Front half of a toy robot's right upper arm. It closes with a back half round the shoulder's lug above and the elbow's peg below.

Datum: the shoulder's spread axis, which runs fore and aft, where it crosses the joint plane.
- Lug: 8 mm thick, centred on the plane, radius 10.3, hole 5.55. An O-ring, 5.5 mm bore and 1.5 mm cord, goes between lug and this half for friction.
- The lug's web, 2.4 mm thick, has a curved slot 3.5 mm wide on a 6.65 mm radius. Its end centres are 109° below and 2° above the outboard horizontal. Use it as the stop; allow at least 11.5° to 81.5° of spread.
- Peg: 8 mm, with an 11.6 mm flange from 35.2 to 38.2 mm below the datum, and a 3.6 mm wide tab, pointing back, that must stop at ±90°. An O-ring of 1 mm cord, in a groove 6.5 mm across and 33.7 mm below the datum, rubs in the bearing above the flange for friction.
- Back half's screws, 2.3 × 8 mm tapping: on the axis and 27 mm below.

Worst load: 10 N at the fingertips, 125 mm down, which the back half shares.

I mould this half in ABS, 1.6 mm thick, so that it and its partner form both bearings when they close.

The pivot is a hollow post, 5.25 mm at its tip, that passes through the lug and takes the upper screw. The cheek round it stands 1.2 mm off the lug, which squeezes the 1.5 mm ring by a fifth. Below, two ledges with 8.2 mm half bores enclose the peg's flange, and ribs on either side stop its tab.

The spread's stop is a key, 5.6 × 3 mm, in the lug's slot. It allows about 0° to 93°, more than was asked. It is also the weak spot. 10 N × 125 mm at 6.65 mm is 188 N, or 94 N for each half. If the key stood free for 8 mm from the front wall, pushed near its tip, its root would see about 56 MPa, over what ABS bears, and it would safely hold only about half the load. So a 1 mm rib runs through the key, along its length, from side wall to side wall, and stands from the front wall to 4.3 mm off the joint plane. The rib clears the lug by 0.3 mm and leaves 3.65 mm of key to bend: 94 N × 3.65 mm on a section modulus of 12.2 mm³ is about 28 MPa, which ABS safely holds. The back half's key bears the other 94 N, so I ask that half's designer for the same rib, 1 mm thick and up to 4.3 mm off the joint plane.

The model, in FreeCAD:

```python
"""Right upper arm front."""

import math
import FreeCAD as App
import Part
from FreeCAD import Vector

LEVEL = App.Placement()
FRONT = App.Placement(Vector(), App.Rotation(Vector(1, 0, 0), 90))  # u = x, v = z, levels toward the front
SIDE = App.Placement(Vector(), App.Rotation(Vector(1, 1, 1), 120))  # u = y, v = z, levels toward the left
WALL, PIN_DRAFT, LEAST_DRAFT = 1.6, 0.7, 0.55
GAP = 0.1  # between pieces that lie in each other
RING_PLAY = 0.2
HINGE_RING_GAP = 1.2
PILOT_D = 1.8
PILOT_DEPTH = 19.5
BOSS_D = 5
TUBE_D = 7.2
SPIGOT_D = 3.8
SPIGOT = 0.8
UPPER_ARM = 40.5
UPPER, CUFF = (10.6, 10, 7), (2.3, 3.6)  # half width, half depth, radius; the cuff's chamfer
UPPER_WAIST = [(-16, 1.8), (-12, 1.6), (-8, 0.9), (-4, 0.2), (0, 0)], 0.8  # its inner side draws in under the shoulder: rows of level and depth; the depth at the cuff
GROOVE_Z, STUD_Z, STUD_D, UPPER_SCREWS = -21.5, -29.5, 7, [(0, 0), (0, -27)]
LUG_R = 10.3
LUG_W = 4
SPREAD_BLOCK = (6.65, 5.6, 3)
PIVOT_D = 5.4
SWIVEL_D = 8
PEG_SEAT = 2.2
PEG_FLANGE_T = 3
TAB_W = 3.6


def filleted(corners, level=0):
    """A closed outline in straight lines and arcs round corners (u, v, radius), listed anticlockwise."""
    points = [Vector(u, v, level) for u, v, _ in corners]
    ways = [(q - p).normalize() for p, q in zip(points, points[1:] + points[:1])]
    arcs = []
    for k, p in enumerate(points):
        r = corners[k][2]
        if r:
            half = ways[k - 1].getAngle(ways[k]) / 2
            back = r * math.tan(half)
            middle = p + (ways[k] - ways[k - 1]).normalize() * (r / math.cos(half) - r)
            arcs.append((p - ways[k - 1] * back, middle, p + ways[k] * back))
        else:
            arcs.append((p, None, p))
    edges = []
    for (start, middle, end), following in zip(arcs, arcs[1:] + arcs[:1]):
        if middle is not None:
            edges.append(Part.Arc(start, middle, end).toShape())
        edges.append(Part.LineSegment(end, following[0]).toShape())
    return Part.Wire(edges)


def normals(corners):
    return [Vector(b[1] - a[1], a[0] - b[0], 0).normalize() for a, b in zip(corners, [*corners[1:], corners[0]])]


def inset(corners, by):
    """The outline with its sides moved inward."""
    out, ways = [], normals(corners)
    for k, (u, v, r) in enumerate(corners):
        a, b = ways[k - 1], ways[k]
        step = (a + b) * (by / (1 + a.dot(b)))
        out.append((u - step.x, v - step.y, r and max(r - by * a.cross(b).z, 0.4)))
    return out


def body(rows, at=LEVEL):
    """A loft through rows (level, corners)."""
    return Part.makeLoft([filleted(corners, level) for level, corners in rows], True, True).transformed(at.toMatrix())


def slab(points, low, high, at=LEVEL, draft=0):
    """An outline with sharp corners raised from low to high, and narrowing that way."""
    corners = [(u, v, 0) for u, v in points]
    return body([(low, corners), (high, inset(corners, abs(high - low) * tan(draft)))], at)


def rib(u0, u1, v0, v1, low, high, at=LEVEL, draft=LEAST_DRAFT):
    """A block that has these sizes at high, and widens toward its root at low."""
    return slab([(u0, v0), (u1, v0), (u1, v1), (u0, v1)], high, low, at, -draft)


def turned(profile, at=LEVEL, spot=(0, 0)):
    """A profile of (radius, level) revolved about the plane's normal through spot."""
    points = [Vector(r, 0, z) for r, z in profile]
    solid = Part.Face(Part.makePolygon(points + points[:1])).revolve(Vector(0, 0, 0), Vector(0, 0, 1), 360)
    place = at * App.Placement(Vector(spot[0], spot[1], 0), App.Rotation(Vector(0, 0, 1), 37))
    return solid.transformed(place.toMatrix())


def post(d, low, high, at=LEVEL, spot=(0, 0), draft=PIN_DRAFT, lead=0):
    """A round post or hole, d across at high, which widens toward low; lead chamfers its tip."""
    tip = [(d / 2, high - math.copysign(lead, high - low)), (d / 2 - lead, high)] if lead else [(d / 2, high)]
    return turned([(0, low), (d / 2 + abs(high - low) * tan(draft), low), *tip, (0, high)], at, spot)


def slot(span, r, level, spot=(0, 0), turn=0):
    """A round-ended outline with its centres span apart."""
    a = span / 2
    wire = Part.Wire([
        Part.LineSegment(Vector(-a, -r, 0), Vector(a, -r, 0)).toShape(),
        Part.Arc(Vector(a, -r, 0), Vector(a + r, 0, 0), Vector(a, r, 0)).toShape(),
        Part.LineSegment(Vector(a, r, 0), Vector(-a, r, 0)).toShape(),
        Part.Arc(Vector(-a, r, 0), Vector(-a - r, 0, 0), Vector(-a, -r, 0)).toShape(),
    ])
    place = App.Placement(Vector(spot[0], spot[1], level), App.Rotation(Vector(0, 0, 1), turn))
    return wire.transformed(place.toMatrix())


def oval(width, height, low, high, at=LEVEL, spot=(0, 0), draft=LEAST_DRAFT, turn=0):
    """A round-ended bar that has these sizes at high, and widens toward low."""
    rings = ((low, abs(high - low) * tan(draft)), (high, 0))
    wires = [slot(width - height, height / 2 + more, level, spot, turn) for level, more in rings]
    return Part.makeLoft(wires, True, True).transformed(at.toMatrix())


def tan(degrees):
    return math.tan(math.radians(degrees))


def polar(radius, degrees):
    return radius * math.cos(math.radians(degrees)), radius * math.sin(math.radians(degrees))


def boss(at, spot, far, seam=0, d=BOSS_D):
    """The post that takes a screw's thread; it stands from the wall at far to the seam."""
    return post(d, far, seam, at, spot)


def spigot(at, spot, far, seam=0):
    """The boss's tip, which reaches past the seam and locates the other half."""
    way = math.copysign(1, far - seam)
    return post(SPIGOT_D, seam + way, seam - way * SPIGOT, at, spot, lead=0.3)


def bore(d, mouth, end, at=LEVEL, spot=(0, 0)):
    """A cored hole, d across at its mouth, with the least draft."""
    return post(d, end, mouth, at, spot, -LEAST_DRAFT)


def pilot(at, spot, far, seam=0):
    """It goes on past the screw's tip and cores the post down to the wall, as far as a core pin can reach."""
    way = math.copysign(1, far - seam)
    return bore(PILOT_D + 0.05, seam - way, seam + way * min(abs(far - seam), PILOT_DEPTH), at, spot)


def beyond(at, level=0, way=1):
    """All that lies past a level of the plane."""
    return slab([(-400, -400), (400, -400), (400, 400), (-400, 400)], level, level + way * 200, at)


BLOCK_WAY = -100  # the direction of the spread's stop block from the pivot, with the arm hanging


def upper_section(wall=0, waist=0):
    w, d, r = UPPER
    return inset([(w - 0.3, -d, r), (w, 0, 0), (w - 0.3, d, r), (0.3 - w + waist, d, r), (waist - w, 0, 0), (0.3 - w + waist, -d, r)], wall)


def upper_bar(wall=0):
    """From the chamfered cuff up to the pivot."""
    (rows, low), (cuff, rise) = UPPER_WAIST, CUFF
    return body([(-UPPER_ARM, inset(upper_section(wall, low), cuff)), *((z, upper_section(wall, waist)) for z, waist in [(rise - UPPER_ARM, low), *rows])])


def upper_body(at, wall=0):
    """One half of the bar, whose top is round about the pivot."""
    section = upper_section(wall)
    profile = Part.Face(filleted([*section[:3], (0, section[2][1], 0), (0, section[0][1], 0)]))
    upper = upper_bar(wall).fuse(profile.revolve(Vector(0, 0, 0), Vector(0, -1, 0), 180)).removeSplitter()
    upper = upper.common(slab([(-15, wall - UPPER_ARM), (15, wall - UPPER_ARM), (15, 15), (-15, 15)], 0, 12, at, PIN_DRAFT))
    return upper.removeSplitter()


def peg_bearing(floor):
    """The levels between which a peg's flange turns, above the limb's end at floor."""
    return floor + PEG_SEAT, floor + PEG_SEAT + PEG_FLANGE_T + 0.4


def shoulder_fork(at):
    mouth = [(-15, -8.3), (-6, -8.3), (15, -3), (15, 15), (-15, 15)]
    return [slab(mouth, -1, LUG_W, at, LEAST_DRAFT), post(2 * LUG_R + 0.5, -1, LUG_W, at)]


def upper_half(at, posts, cheek):
    """One half; cheek is the level of the pad round the pivot."""
    (seat, roof), spot = peg_bearing(-UPPER_ARM), polar(SPREAD_BLOCK[0], BLOCK_WAY)
    ribs = [rib(-15, 15, -50, seat - 0.1, 12, 0, at), rib(-15, 15, roof + 0.1, roof + PEG_SEAT + 0.1, 12, 0, at)]
    ribs += [oval(30, 1, 12, LUG_W + 0.3, at, spot, LEAST_DRAFT, BLOCK_WAY + 90)]  # stiffens the stop block from wall to wall, and clears the lug
    half = upper_body(at)
    half = half.cut(rib(-15, 15, GROOVE_Z - 0.3, GROOVE_Z + 0.3, 12, -1, at, 0).cut(upper_bar(0.4)))
    half = half.fuse(post(STUD_D, 9, UPPER[0] + 0.8, SIDE, (0, STUD_Z), draft=12).common(beyond(at)))
    half = half.cut(upper_body(at, WALL).cut([*posts, *ribs, post(TUBE_D + 1.4, 12, cheek, at)]))
    half = half.cut(shoulder_fork(at))
    half = half.cut(post(SWIVEL_D + RING_PLAY, -50, roof + PEG_SEAT + 0.8, draft=0))
    half = half.fuse(oval(*SPREAD_BLOCK[1:], 9, GAP, at, spot, PIN_DRAFT, BLOCK_WAY + 90))
    return half.removeSplitter()


def make_left_upper_arm_front():
    seat, roof = peg_bearing(-UPPER_ARM)
    stops = [rib(*sorted((s * 6.1, s * 12)), seat - 1, roof + 1, 12, TAB_W / 2, FRONT) for s in (-1, 1)]
    half = upper_half(FRONT, [boss(FRONT, UPPER_SCREWS[1], 12), *stops], LUG_W + HINGE_RING_GAP)
    half = half.fuse([post(PIVOT_D - 0.15, LUG_W + 2, -LUG_W, FRONT, lead=0.3), spigot(FRONT, UPPER_SCREWS[1], 12)])
    half = half.cut([pilot(FRONT, UPPER_SCREWS[0], 8.6, -LUG_W), pilot(FRONT, UPPER_SCREWS[1], 8.6)])
    return half.removeSplitter()


piece = make_left_upper_arm_front()

result = piece.mirror(Vector(0, 0, 0), Vector(1, 0, 0))
Part.show(result)
```
